Where the piston rod leaves an air cylinder, we need one part that guides the rod and keeps its lip seal in place. 800 a year.

Its seat is a 32 mm counterbore in the cylinder's floor, 6 mm deep. At the bottom of the seat, over the last 2.2 mm, the wall widens to 33 mm. Beneath lies the seal, 28 mm across, with its lips toward this part; cylinder pressure has to reach them. The rod is 19.95 mm and strokes 100 mm.

The piston's rubber stop lands on the cylinder's floor, so nothing may stand above it. The only way in for this part is down a bore 63 mm wide and about 136 mm deep, with the rod out. The seal can also be reached from below, through the 23 mm rod hole. A worn seal must be replaceable without damage to the housing. No copper alloys, no PTFE.

With bronze and PTFE ruled out, acetal is the natural bearing for a light, greased rod. It is also springy enough to be its own catch. Bore, outside and bead are turned in one chucking, then the ring is drilled and slit.

It is 5.8 mm long in the 6 mm seat, so at rest it lies 0.2 below the floor. The 20.05 mm bore gives the rod 0.1 mm of play. At the inner end a bead of 32.8 mm, with a ramp in front, snaps into the widened wall. The bead ends 2 mm up and the widening 2.2, so the rod can drag the ring up by 0.2, flush with the floor but not above it. For that, the 3.8 mm from the bead to the outer end is held to +0/-0.1. That leaves no margin, so the seat's own 3.8 mm, from the widening up to the floor, must be held to +0.1/-0.

To pass the 32 mm seat, the bead must shrink by 0.8 mm in diameter, or 2.5 mm round its length. The 3 mm slit allows that, and it also lets air through to the seal's lips. Once the rod is in, the ring can't close far enough to jump out.

Two 2.5 mm eyes beside the slit take circlip pliers, which close the ring and lift it out for a new seal.

CAD program (OpenSCAD, mm):

```openscad
// Rod bush. The slit lets its bead snap into the groove, and lets air reach the seal's lips; the rod then keeps it spread.
// With the rod out, pliers in its two eyes close it and lift it out, and the seal is pushed after it from below, through the rod hole.
// Origin in the inner end, at the bottom of the seat; z points up to the cylinder's floor.

$fn = 96;
eps = 0.01;

LEAD_IN = 0.5;
ROD_D = 20;
BUSH_D = 32;
BUSH_L = 5.8;
BUSH_PLAY = 0.05;
BUSH_SLIT = 3;
// the bush's catch
BEAD_D = 32.8;
BEAD_W = 2;
BEAD_RAMP = 1.4;
// for circlip pliers
BUSH_EYE = 2.5;
BUSH_EYES = [for (way = [1, -1]) [12.2, way * 4.5]];

bore = (ROD_D + BUSH_PLAY) / 2;
outer = (BUSH_D - BUSH_PLAY) / 2;

// A turned outline, given as [radius, z].
outline = [
    [bore + LEAD_IN, 0],
    [outer - LEAD_IN, 0],
    [BEAD_D / 2, BEAD_RAMP],
    [BEAD_D / 2, BEAD_W],
    [outer, BEAD_W],
    [outer, BUSH_L],
    [bore + LEAD_IN, BUSH_L],
    [bore, BUSH_L - LEAD_IN],
    [bore, LEAD_IN]
];

module bush() {
    difference() {
        rotate_extrude() polygon(outline);

        translate([0, -BUSH_SLIT / 2, -eps])
            cube([BUSH_D, BUSH_SLIT, BUSH_L + 2 * eps]);

        for (eye = BUSH_EYES)
            translate([eye[0], eye[1], -eps])
                cylinder(d = BUSH_EYE, h = BUSH_L + 2 * eps);
    }
}

bush();
```
